In a robot's base joint, a motor beside the axis drives a hollow gearbox in the middle. Design the gear that links them, with the cables' way left open.

Its datum is the flange of the gearbox's input. That flange is 84 mm across, with a spigot 53.96 mm in diameter and 3 mm high and six M5 threads on a 73 mm circle. The motor's pinion has 20 teeth of module 1.5 and a 20° pressure angle. It runs 66 mm from the axis and covers the heights from 0 to 14 mm. The upper end runs in a ball bearing, 55 × 72 × 9 mm, which starts at 19 mm. A fixed tube, 45 mm in diameter, stands in the middle.

The motor gives 3.2 N·m rated and 9.5 N·m peak. The gear turns at about 1,000 rpm in grease, with frequent reversals.

The centre distance settles the teeth: 2 × 66 / 1.5 − 20 = 68, a step of 3.4 to 1. At peak the tooth force is 9.5 / 0.015 = 633 N. Over a 14 mm face, with a form factor near 0.43, that is about 70 MPa at the root. Wear from reversals matters more, so the gear is 16MnCr5, hobbed and case-hardened, with pilot and bearing seat ground afterwards.

Teeth and hub are one piece. The hub above the teeth is only 60 mm in diameter, so the hob runs out freely. It steps to a 55.02 mm seat for a tight inner ring.

The 48 mm bore clears the fixed tube by 1.5 mm and leaves 3.5 mm of wall under the bearing. A 54 mm recess, 3.5 mm deep, centres the gear on the spigot. Six M5 heads sit in 9.5 mm counterbores, below the gear's upper face.

The model, in CadQuery:

```python
"""Centre gear."""

import math
import cadquery as cq

LEAD_IN = 0.5
PRESS = 0.02
CLEARANCE_D, SEAT_D = 5.5, 9.5  # M5 clearance holes and counterbores
GEAR_ROOM_TOP, GEAR_Z, GEAR_WIDTH = 165, 146, 14
MODULE = 1.5
GEAR_TEETH = 68
BACKLASH = 0.08
GEAR_BEARING, GEAR_BORE, GEAR_PILOT, GEAR_RECESS = (55, 72, 9), 48, 54, 3.5  # bearing 6811


def polar(radius, angle):
    return (radius * math.cos(math.radians(angle)), radius * math.sin(math.radians(angle)))


def gear_outline(workplane, teeth):
    """Involute teeth of 20 degrees, with one tooth on x."""
    pitch, alpha = MODULE * teeth / 2, math.radians(20)
    base, tip, root = pitch * math.cos(alpha), pitch + MODULE, pitch - 1.25 * MODULE

    def half_angle(r):
        a = math.acos(min(base / r, 1))
        return math.degrees((math.pi * MODULE / 2 - BACKLASH) / (2 * pitch) + math.tan(alpha) - alpha - math.tan(a) + a)

    radii, step = (root, (root + tip) / 2, tip), 360 / teeth
    for k in range(teeth):
        rise, fall = ([polar(r, k * step + s * half_angle(r)) for r in radii] for s in (-1, 1))
        workplane = workplane.lineTo(*rise[0]) if k else workplane.moveTo(*rise[0])
        workplane = (
            workplane.threePointArc(rise[1], rise[2])
            .lineTo(*fall[2])
            .threePointArc(fall[1], fall[0])
        )
    return workplane.close()


shoulder = GEAR_ROOM_TOP - GEAR_Z
top = shoulder + GEAR_BEARING[2]
lead = 0.3
tip_r = MODULE * (GEAR_TEETH + 2) / 2
shoulder_r = (GEAR_BEARING[0] + 5) / 2
seat_r = (GEAR_BEARING[0] + PRESS) / 2
pilot_r, bore_r = GEAR_PILOT / 2, GEAR_BORE / 2

outside = [
    (tip_r - lead, 0),
    (tip_r, lead),
    (tip_r, GEAR_WIDTH - lead),
    (tip_r - lead, GEAR_WIDTH),
    (shoulder_r, GEAR_WIDTH),
    (shoulder_r, shoulder - lead),
    (shoulder_r - lead, shoulder),
    (seat_r, shoulder),
    (seat_r, top - lead),
    (seat_r - lead, top),
]
inside = [
    (pilot_r + LEAD_IN, 0),
    (pilot_r, LEAD_IN),
    (pilot_r, GEAR_RECESS),
    (bore_r + LEAD_IN, GEAR_RECESS),
    (bore_r, GEAR_RECESS + LEAD_IN),
    (bore_r, top - LEAD_IN),
    (bore_r + LEAD_IN, top),
]

blank = (
    cq.Workplane("XZ")
    .polyline(outside + inside[::-1])
    .close()
    .revolve(360, (0, 0, 0), (0, 1, 0))
)

hob = gear_outline(
    cq.Workplane("XY").circle(MODULE * (GEAR_TEETH / 2 + 2)), GEAR_TEETH
).extrude(GEAR_WIDTH)

result = (
    blank.cut(hob)
    .copyWorkplane(cq.Workplane("XY", origin=(0, 0, GEAR_WIDTH)))
    .polarArray(73 / 2, 0, 360, 6)
    .cboreHole(CLEARANCE_D, SEAT_D, 5.5)
)
```
